Ten of these drive the air in the welded steel impeller of a dust collector's fan.

1. They stand between a disc and a ring-shaped shroud, both 4 mm steel plate, 406 mm across and 90 mm apart.
2. Air enters through the shroud's 250 mm eye and leaves at the rim. Nothing may stand out past either edge.
3. The impeller turns at 3,500 rpm, always the same way. The motor gives 7.5 kW and must not be overloaded when all the ducts are open.
4. Each blade must find its place without measuring, and the plates' outer faces must stay flat after welding.
5. The air has passed a cyclone, so it carries only fine wood dust.
6. 2,000 a year.

Backward-leaning blades keep the power in check when the ducts are open. This one is rolled to a radius of 400 mm over 11.5°, with 8 mm left straight at each end. Set 48° from the radius at the eye, it leaves the rim at about 53° from the tangent. It is 96 mm long and stays within both edges.

Speed sets the strength. A blade of 4 mm steel weighs 0.27 kg, and at a radius of 162 mm it pulls outward with 0.27 × 0.162 × 366² = 5.9 kN. About 3.8 kN of this bends it across the 90 mm span. Taken as merely propped at both plates, it sees 3,840 × 90 / 8 / 257 = 168 MPa. S355 leaves a factor of two.

A tenon 24 mm wide on each long edge places the blade in slots in the plates. It is 3 mm high in a 4 mm plate, so the weld fills the last millimetre and the face stays flat.

The factor of two counts on the whole 96 mm edge being held, and the tenon holds only 24 mm of it. Welded there alone, the blade's two ends would also bend about the tenons, with 1,920 × (24 − 6) / 240 = 144 MPa on average over its height and more beside the tenons. So each long edge must also get a 3 mm fillet weld, 20 mm long, at both its ends. These lie between the plates, within reach from the eye and the rim, and leave the outer faces clear.

The blank is laser cut with its tenons, then rolled.

CAD program (CadQuery, mm):

```python
"""Blade."""

import math

import cadquery as cq

PLATE_T = 4
IMPELLER_D = 406
BLADE_H = 90
BLADE_R = 400
BLADE_ARC = 11.5
BLADE_END = 8  # straight at each end of the bend
TENON_L = 24
TENON_H = 3


def on_bend(radius, angle):
    """A point on the bend, at an angle from its start."""
    a = math.radians(angle)
    return (BLADE_END + radius * math.sin(a), radius * math.cos(a) - BLADE_R)


outer = BLADE_R + PLATE_T / 2
inner = BLADE_R - PLATE_T / 2

# Bent sheet, as high as the tenons
blade = (
    cq.Workplane("XY")
    .moveTo(0, PLATE_T / 2)
    .hLine(BLADE_END)
    .threePointArc(on_bend(outer, BLADE_ARC / 2), on_bend(outer, BLADE_ARC))
    .polarLine(BLADE_END, -BLADE_ARC)
    .polarLine(PLATE_T, -BLADE_ARC - 90)
    .polarLine(BLADE_END, 180 - BLADE_ARC)
    .threePointArc(on_bend(inner, BLADE_ARC / 2), on_bend(inner, 0))
    .hLine(-BLADE_END)
    .close()
    .extrude(BLADE_H / 2 + TENON_H, both=True)
)

# Side view of the blade with its tenons, square to the middle of the bend
outline = (
    cq.Workplane("XY")
    .box(IMPELLER_D, 2 * BLADE_H, BLADE_H)
    .union(cq.Workplane("XY").box(TENON_L, 2 * BLADE_H, BLADE_H + 2 * TENON_H))
    .rotate((0, 0, 0), (0, 0, 1), -BLADE_ARC / 2)
    .translate((*on_bend(BLADE_R, BLADE_ARC / 2), 0))
)

result = blade.intersect(outline)
```
